We need the piece that ties a robot's foot to its ankle. All sizes are from the ankle's centre.

- Ankle cross: a block reaching 20 mm ahead and behind, 8 up and down. A hardened 6 mm pin, 55 long, runs through it fore and aft; the foot rolls on this pin, which carries 3.4 kN at most across its axis.
- Shin: two prongs, 14 mm apart, rounded to 10 mm radius about the pitch axis. Roll works to 20° and must meet metal at 21.5°.
- Two push rods: M6 rod ends, one on each flank, 40 mm behind and level with the centre. Their ball centres lie 13.5 mm from the middle plane, and the balls are 14 wide. Each rod pulls or pushes 1.3 kN with the foot level, and up to 2.5 kN at 58° of pitch, toes up.
- Foot plate: its top is 47 mm below. Three M5 × 12 screws come up through it in the middle plane, 48 and 14 mm ahead and 20 behind, and clamp 3.5 mm of it. A slot in the foot's covers, 15 wide, runs from 69 ahead to 50 behind.

Dry indoor use. Yearly need: 60.

All the interfaces lie in one narrow vertical plane, so the fork is a keel 13 mm thick, milled from 7075 plate. The thickness comes from the rod ends, whose balls bear on both flanks, and it passes between the prongs with 0.5 mm to either side. Past 43° of pitch, toes up, the front lug stands between the prongs, and square top edges, 9.6 mm from the roll axis, would strike them at 4° of roll instead of 20°. So that lug's top is rounded to 6.5 mm radius about the roll axis, which keeps the 0.5 mm at any roll and leaves 2.5 mm of wall round the bore. Below that top the lug has straight flanks. At 20° of roll one of them rises past the axis, but there it reaches out 6.5 mm / cos 20° = 6.9 mm at most, against 7 mm to a prong. What stays below the axis is still at least 20.2 mm × cos 58° = 10.7 mm from the prongs' middle at 58°, and so ahead of them.

Two lugs stand 20.2 mm from the centre, which gives the cross 0.2 mm of play at each end. They are bored in line to 8 mm for dry bushes. The pin fills 7.3 mm of each 6 × 8 mm bush, which at 1.7 kN a lug sees 39 MPa. The rear lug runs on into the heel lever, so with the toes up the rods' pull presses that lug straight onto the cross.

The saddle between the lugs lies 13.3 mm below the centre. At that depth its edges meet the undersides of the prongs at 21.5° of roll, so no separate stop is needed. Below the saddle 33.7 mm of depth remains: 104 N m from both rods / 2,460 mm³ = 42 MPa.

A sloping rib runs 68 mm ahead. Three M5 threads from below hold the plate.

The model, in CadQuery:

```python
"""Ankle fork. The foot's keel: two lugs for the roll pin, the heel lever for both rods, and the dark rib along the instep. The saddle between the lugs is the roll stop for the shin's fork."""

import math
import cadquery as cq

ANKLE_Z = 64  # over the floor
END_PLAY = 0.2  # at each end of the cross
PITCH = {2.5: 0.45, 3: 0.5, 4: 0.7, 5: 0.8, 6: 1, 8: 1.25}
TAP_DRILL = {2.5: 2.05, 3: 2.5, 4: 3.3, 5: 4.2, 6: 5, 8: 6.8}

CRANK = 40
ROD_THREAD = 6
PRONG_R = 10
KEEL_HALF = 6.5
CROSS_HALF, LUG_T = 20, 8  # half the cross and one lug, along the roll axis
LUG_IN = CROSS_HALF + END_PLAY
LUG_OUT = LUG_IN + LUG_T
ANKLE_PINS = (10, 6)
ROLL_STOP = 21.5  # degrees, before the rod ends bind
SOLE_T, TREAD_T, TREAD_GAP, FOOT_PLATE_T = 2, 7, 1, 7
TREAD_LOW = SOLE_T - ANKLE_Z
PLATE_LOW = TREAD_LOW + TREAD_T + TREAD_GAP
PLATE_TOP = PLATE_LOW + FOOT_PLATE_T
TOE_SEAM = -74
KEEL_SCREW_D, KEEL_SCREW_LENGTH, KEEL_SCREW_GRIP = 5, 12, 3.5
KEEL_SCREWS = [(0, y, PLATE_TOP - KEEL_SCREW_GRIP) for y in (-48, -14, 20)]


def tapped(d, length, grip):
    """A blind thread for a screw whose head bears at the origin, pointing up."""
    core = TAP_DRILL[d]
    thread = length + 2 * PITCH[d]
    floor = thread + 2 * PITCH[d]
    return (
        cq.Workplane("XZ")
        .polyline([(0, grip), (d / 2, grip), (d / 2, thread), (core / 2, thread), (core / 2, floor), (0, floor + 0.3 * core)])
        .close()
        .revolve(360, (0, 0, 0), (0, 1, 0))
    )


tilt = math.radians(ROLL_STOP)
saddle = -(PRONG_R + KEEL_HALF * math.sin(tilt)) / math.cos(tilt)

fork = (
    cq.Workplane("YZ", origin=(-KEEL_HALF, 0, 0))
    .polyline([
        (TOE_SEAM + 6, PLATE_TOP), (30, PLATE_TOP), (CRANK + 7, -8), (CRANK + 7, 7), (LUG_IN, 7), (LUG_IN, saddle),
        (-LUG_IN, saddle), (-LUG_IN, -5), (-LUG_OUT, -5), (-LUG_OUT, -17), (TOE_SEAM + 6, -27),
    ])
    .close()
    .extrude(2 * KEEL_HALF)
)
fork = fork.edges("|X").edges(">Y").fillet(6)
fork = (
    fork.edges("|X")
    .edges(cq.selectors.BoxSelector((-1, -LUG_IN - 1, saddle - 1), (1, LUG_IN + 1, saddle + 1)))
    .fillet(6.2)
)
fork = fork.edges("|X").edges(cq.selectors.NearestToPointSelector((0, -LUG_OUT, -17))).fillet(7)

# the front lug's round top, which rolls between the prongs with the toes up
lug = (
    cq.Workplane("XZ", origin=(0, -LUG_IN, 0))
    .moveTo(-KEEL_HALF, -5)
    .lineTo(KEEL_HALF, -5)
    .lineTo(KEEL_HALF, 0)
    .threePointArc((0, KEEL_HALF), (-KEEL_HALF, 0))
    .close()
    .extrude(LUG_T)
)
fork = fork.union(lug)

pin_r = (ANKLE_PINS[1] + 2) / 2
pin_hole = (
    cq.Workplane("YZ")
    .polyline([(-LUG_OUT, 0), (-LUG_OUT, pin_r), (LUG_OUT + 2, pin_r), (LUG_OUT + 4.4, 0)])
    .close()
    .revolve(360, (0, 0, 0), (1, 0, 0))
)
rod_hole = cq.Workplane("YZ", origin=(-KEEL_HALF, CRANK, 0)).circle((ROD_THREAD + 0.1) / 2).extrude(2 * KEEL_HALF)
fork = fork.cut(pin_hole).cut(rod_hole)

keel_thread = tapped(KEEL_SCREW_D, KEEL_SCREW_LENGTH, KEEL_SCREW_GRIP)
for spot in KEEL_SCREWS:
    fork = fork.cut(keel_thread.translate(spot))

result = fork
```
